- Holds the two ball bearings of a robot arm's elbow in the first link.
- Datum: top face of the link, z = 0, on the elbow axis.
- Link: roof 6 thick with a Ø42 bore and four M3 threads on Ø49.
- Bearings: 25 x 37 x 7, outer rings held here. The shaft and a loose spacer join the inner rings, and one nut clamps them.
- Room: z -14 to +14 between turning parts. Below the roof, Ø43. Above it the forearm turns round this part, with a bore of 57.5 from z 1 to 8 and 45 from there up.
- Load: 2.3 N m tipping from forearm and vial, 51 N sideways from a belt.
- Indoors, slow turning through 300°.
- 200 a year.

Tipping is the main load, so the bearings go as far apart as the room allows. A sleeve 26 mm long, from z -13 to +13, puts them 19 mm apart, and 2.3 N m becomes 2.3/0.019 = 121 N on each.

It is turned from 6061 bar. Both seats are bored to 36.98 mm, a light press for the 37 mm rings, and lie on one axis. Between them a 34 mm bore leaves a shoulder 12 mm long, against which each ring is pressed from its own end. A loose spacer of the same length between the inner rings lets the nut clamp them solidly.

The outside is Ø42, which leaves 2.5 mm of wall round the bearings and 1.5 mm to the forearm. Below the flange it is 0.04 mm smaller and centres in the link. The flange is Ø56 and 4 mm thick, with four 3.4 mm holes. Low screw heads, 1.65 mm high, end at z 5.65 and stay inside the forearm's wider bore.

CAD program (CadQuery, mm):

```python
"""Elbow cartridge, on the elbow axis. Here z = 0 lies 34 below the brief's datum: the link's top face is at z = LINK_H."""

import math
import cadquery as cq

CLEARANCE = {2: 2.4, 2.5: 2.9, 3: 3.4, 4: 4.5, 5: 5.5}
BEARINGS = {608: (8, 22, 7), 688: (8, 16, 5), 695: (5, 13, 4), 698: (8, 19, 6), 6805: (25, 37, 7), 6810: (50, 65, 7)}
LEAD_IN = 0.4
PILOT_PLAY = 0.04
SEAT_GRIP = (0.012, 0.02)


def polar(radius, angle, centre=(0, 0)):
    return centre[0] + radius * math.cos(math.radians(angle)), centre[1] + radius * math.sin(math.radians(angle))


def circle(diameter, count, start=0, centre=(0, 0)):
    return [polar(diameter / 2, start + k * 360 / count, centre) for k in range(count)]


LINK_H = 34
CARTRIDGE_D, CARTRIDGE_SCREWS, CARTRIDGE_FLANGE_Z, ELBOW_BEARINGS_Z = 42, circle(49, 4, 45), (LINK_H, LINK_H + 4), (21, 40)


def seat_d(bearing):
    """A bearing's seat in aluminium, N7."""
    outside = BEARINGS[bearing][1]
    return outside - SEAT_GRIP[outside > 30]


def shoulder_d(bearing):
    """A housing's bore between its two seats."""
    return BEARINGS[bearing][1] - 3


def cylinder(d, z0, z1):
    return cq.Workplane("XY", origin=(0, 0, z0)).circle(d / 2).extrude(z1 - z0)


def bearing_sleeve(bearing, levels, outside, flange_d, flange_z, screws, hole):
    """A flanged housing with a bearing seat at each end."""
    seat, width = seat_d(bearing), BEARINGS[bearing][2]
    z0, z1, shoulder, pilot = levels[0], levels[1] + width, shoulder_d(bearing), outside - PILOT_PLAY
    flange = cylinder(flange_d, *flange_z).faces("|Z").edges().chamfer(LEAD_IN)
    return (
        cylinder(pilot, z0, flange_z[0])
        .union(flange)
        .union(cylinder(outside, flange_z[1], z1))
        .cut(cylinder(shoulder, z0, z1))
        .cut(cylinder(seat, z0, z0 + width))
        .cut(cylinder(seat, levels[1], z1))
        .faces("<Z or >Z")
        .edges()
        .chamfer(LEAD_IN)
        .copyWorkplane(cq.Workplane("XY", origin=(0, 0, flange_z[1])))
        .pushPoints(screws)
        .circle(hole / 2)
        .cutBlind(flange_z[0] - flange_z[1])
    )


result = bearing_sleeve(6805, ELBOW_BEARINGS_Z, CARTRIDGE_D, 56, CARTRIDGE_FLANGE_Z, CARTRIDGE_SCREWS, CLEARANCE[3])
```
